- Hollow pivot on one side of a robot's wrist, with a drive shaft running through it. Distances are outward from the wrist housing's cheek.
- Housing: 36 mm bore, six M4 threads on 46, set 45° apart with a gap of 135° toward the tool.
- Fork bearing: 55 × 72 × 9, from 4 to 13. It carries up to 0.7 kN.
- Shaft bearings: two of 10 × 22 × 6, at 5 to 11 and 17 to 23. Each is pressed onto the shaft by its inner ring, the second with this piece already in place, so both must slip in here by hand. The inner one takes about 0.6 kN.
- Pulley: 71 across, turns from 23 outward. Its inner face has a recess 33 across, where it and the shaft's head start at 24.
- A cross pin at 2 is driven into the shaft's gear after assembly.
- Rides at the arm's far end, where weight counts.
- 1,000 a year.

This piece puts one bearing outside and two inside, all on one axis, so it is turned. Weight counts at the wrist, so I use 7075-T6, which is light and hard enough under small screw heads.

A 35.98 mm spigot centres it in the housing. The outside is 55.02 mm, a press fit for the fork bearing, which stops against a 60 mm collar. The collar also sinks the six M4 heads, so they stay clear of the pulley.

Inside, a rib 6 mm wide with a 19 mm bore separates two seats of 22.03 mm. One bearing slips in from each end against the rib, and retaining compound keeps it from creeping. A 30 mm nose carries the outer seat right up to the pulley, so the bearings stand 12 mm apart between centres.

A 2.5 mm radial hole, 2 mm off the cheek, lets the cross pin and its punch through.

The model, in build123d:

```python
"""Trunnion. Its axis is y, from the middle of the wrist: the housing's cheek is at y = -57, outward is -y, and the tool lies toward +x."""

import math
from dataclasses import dataclass, replace
from build123d import *

STOCK = 2.5  # on the machined faces of castings
LEAD = 0.5  # lead-in chamfer of seats and spigots
PRESS = 0.02
MARK_WIDTH = 3.175
PITCH = {3: 0.5, 4: 0.7, 5: 0.8, 6: 1.0, 8: 1.25, 10: 1.5, 12: 1.75}
TAP_DRILL = {3: 2.5, 4: 3.3, 5: 4.2, 6: 5.0, 8: 6.8, 10: 8.5, 12: 10.2}
CLEARANCE = {3: 3.4, 4: 4.5, 5: 5.5, 6: 6.6, 8: 9.0, 10: 11.0}
CAP_HEAD = {3: (5.5, 2.5), 4: (7, 3), 5: (8.5, 4), 6: (10, 5), 8: (13, 6), 10: (16, 8)}  # head, key


def spot(axis, level, at=(0, 0)):
    return Vector({"x": (level, *at), "y": (at[0], level, at[1]), "z": (*at, level)}[axis[-1]])


def sign(way):
    return -1 if way[0] == "-" else 1


def toward(way):
    return spot(way, sign(way))


def sheet(axis, level=0):
    """The sketch plane across an axis."""
    return {"x": Plane.YZ.offset(level), "y": Plane.XZ.offset(-level), "z": Plane.XY.offset(level)}[axis[-1]]


def facing(way, level, at=(0, 0), turn=0):
    """The place of a part whose own z points that way."""
    return Location(Plane(spot(way, level, at), x_dir=sheet(way).x_dir, z_dir=toward(way))) * Rot(0, 0, turn)


def polar(r, angle, at=(0, 0)):
    return at[0] + r * math.cos(math.radians(angle)), at[1] + r * math.sin(math.radians(angle))


def circle_of(d, count, start=0, at=(0, 0)):
    return tuple(polar(d / 2, start + 360 * k / count, at) for k in range(count))


def rod(d, axis, a, b, at=(0, 0)):
    return Solid.make_cylinder(d / 2, abs(b - a), Plane(spot(axis, min(a, b), at), x_dir=sheet(axis).x_dir, z_dir=toward(axis[-1])))


def turned(axis, steps, at=(0, 0)):
    """A closed outline of (diameter, level), revolved."""
    corners = [spot(axis, level, (at[0] + d / 2, at[1])) for d, level in steps]
    return Solid.revolve(Face(Wire.make_polygon(corners)), 360, Axis(spot(axis, 0, at), toward(axis[-1])))


def tangents(circles, inset=0):
    """An outline that wraps circles (a, b, radius) anticlockwise: a negative radius is a hollow, 0 a corner. Each arc as (centre, radius, from, to)."""
    rings = [(a, b, r - inset) for a, b, r in circles]
    normals = [math.degrees(math.atan2(b1 - b0, a1 - a0) - math.acos((r0 - r1) / math.hypot(a1 - a0, b1 - b0))) for (a0, b0, r0), (a1, b1, r1) in zip(rings, rings[1:] + rings[:1])]
    return [((a, b), r, n0, n0 + (n1 - n0) % 360 - 360 * (r < 0)) for (a, b, r), n0, n1 in zip(rings, normals[-1:] + normals, normals)]


def wrap(circles, inset=0):
    arcs, edges = tangents(circles, inset), []
    for (centre, r, start, end), (after, r1, _, _) in zip(arcs, arcs[1:] + arcs[:1]):
        if r:
            edges.append(Edge.make_three_point_arc(*(polar(r, a, centre) for a in (start, (start + end) / 2, end))))
        edges.append(Edge.make_line(polar(r, end, centre), polar(r1, end, after)))
    return Face(Wire(edges))


def pad(outline, axis, a, b, inset=0, edge=0, taper=0):
    """An outline extruded from level a to level b, with draft, and an edge radius at b."""
    face = sheet(axis, a) * (outline if isinstance(outline, Face) else wrap(outline, inset))
    along = spot(axis, b - a)
    solid = Solid.extrude_taper(face if face.normal_at().dot(along) > 0 else -face, along, taper) if taper else Solid.extrude(face, along)
    return solid.fillet(edge, rim(solid, axis, b)) if edge else solid


def rim(shape, axis, level):
    """The edges that lie on a level."""
    return [e for e in shape.edges() if all(abs(e.position_at(t).dot(toward(axis)) - level) < 1e-4 for t in (0, 0.4, 1))]


def cut(*features):
    """Takes solids, holes, seats and grooves out of the part that is being built."""
    add([s for f in features for s in (f.solids() if isinstance(f, (Holes, Seat, Groove)) else [f])], mode=Mode.SUBTRACT)


@dataclass(frozen=True)
class Holes:
    """Holes whose mouths look that way. thread: its depth, d then being its size; sink: (diameter, height) of a counterbore above the level."""
    way: str
    level: float
    points: tuple
    d: float
    depth: float
    through: bool = True
    thread: float = 0
    sink: tuple = ()
    reamed: bool = False

    def solids(self):
        drill = TAP_DRILL[self.d] if self.thread else self.d
        top = [(0, self.sink[1]), (self.sink[0], self.sink[1]), (self.sink[0], 0), (self.d, 0)] if self.sink else [(0, STOCK), (self.d, STOCK)]
        if self.through:
            end = [(self.d, -self.depth), (0, -self.depth)]
        else:
            end = [(self.d, -self.thread), (drill, -self.thread)] * bool(self.thread) + [(drill, -self.depth), (0, -self.depth - drill / 2 * math.tan(math.radians(20)))]
        hole = turned("z", top + end)
        return [hole.moved(facing(self.way, self.level, p)) for p in self.points]

    def shifted(self, a, b):
        return replace(self, points=tuple((p + a, q + b) for p, q in self.points))


@dataclass(frozen=True)
class Seat:
    """A machined round recess whose mouth looks that way. fit: it locates something and has a lead-in."""
    way: str
    level: float
    d: float
    depth: float
    at: tuple = (0, 0)
    fit: bool = True

    @property
    def floor(self):
        return self.level - sign(self.way) * self.depth

    def solids(self):
        mouth = [(self.d + 2 * LEAD, STOCK), (self.d + 2 * LEAD, 0), (self.d, -LEAD)] if self.fit else [(self.d, STOCK)]
        return [turned("z", [(0, STOCK), *mouth, (self.d, -self.depth), (0, -self.depth)]).moved(facing(self.way, self.level, self.at))]

    def core(self, through=False):
        """The recess as cast, with stock on its wall and floor."""
        s = sign(self.way)
        return rod(self.d - 2 * STOCK, self.way, self.level + s * 2 * STOCK, self.floor + s * STOCK * (-2 if through else 1), self.at)


@dataclass(frozen=True)
class Groove:
    """A straight pass of an end mill. As a zero mark, it lines up with its mate on the next link when the axis stands at its zero."""
    way: str
    level: float
    start: tuple
    end: tuple
    depth: float
    width: float = MARK_WIDTH

    def solids(self):
        s, r = sign(self.way), self.width / 2
        return [pad(((*self.start, r), (*self.end, r)), self.way, self.level + s * STOCK, self.level - s * self.depth)]


@dataclass(frozen=True)
class Screws:
    """A pattern of screws whose heads look that way and bear on the level. grip: what they clamp."""
    d: float
    length: float
    way: str
    level: float
    points: tuple
    grip: float
    kind: str = "ISO4762"

    @property
    def joint(self):
        return self.level - sign(self.way) * self.grip

    def clear(self, sink=0, depth=0):
        return Holes(self.way, self.level, self.points, CLEARANCE[self.d], depth or self.grip, sink=(CAP_HEAD[self.d][0] + 1, sink) if sink else ())

    def tapped(self, through=0):
        thread = through or math.ceil(self.length - self.grip + 1.5 * PITCH[self.d])
        return Holes(self.way, self.joint, self.points, self.d, through or math.ceil(thread + 2.5 * PITCH[self.d]), bool(through), thread)

    def threads(self):
        end = self.joint - sign(self.way) * self.tapped().thread
        return [{"male": False, "d": self.d, "pitch": PITCH[self.d], "from": spot(self.way, self.joint, p), "to": spot(self.way, end, p)} for p in self.points]


FORK_HALF = 58.5
WRIST_HALF = FORK_HALF - 1.5
TRUNNION_SCREWS = Screws(4, 25, "-y", -71.5, circle_of(46, 8, 22.5)[1:-1], 71.5 - WRIST_HALF)
INPUT_BEARINGS_Y, TRUNNION_END, NOSE_END = (-62, -74), -76, -80
TRUNNION_D = 55 + PRESS
INPUT_SEAT = 22.03
TRUNNION_STEPS = [(24, -54), (35, -54), (35.98, -54.5), (35.98, -WRIST_HALF), (54, -WRIST_HALF), (TRUNNION_D, -WRIST_HALF - LEAD), (TRUNNION_D, -70), (60, -70), (60, TRUNNION_END), (30, TRUNNION_END), (30, NOSE_END),
                  (23, NOSE_END), (INPUT_SEAT, NOSE_END + LEAD), (INPUT_SEAT, INPUT_BEARINGS_Y[1]), (19, INPUT_BEARINGS_Y[1]), (19, INPUT_BEARINGS_Y[0] - 6), (INPUT_SEAT, INPUT_BEARINGS_Y[0] - 6), (INPUT_SEAT, INPUT_BEARINGS_Y[0]), (24, INPUT_BEARINGS_Y[0] + 1)]
PINION_PIN = Holes("+z", 3, ((0, -59),), 2, 6)
PIN_WAY = Holes("+z", 27.5, PINION_PIN.points, 2.5, 17)  # in the trunnion, for that pin and its punch

with BuildPart() as trunnion:
    add(turned("y", TRUNNION_STEPS))
    cut(TRUNNION_SCREWS.clear(6), PIN_WAY)

result = trunnion.part
```
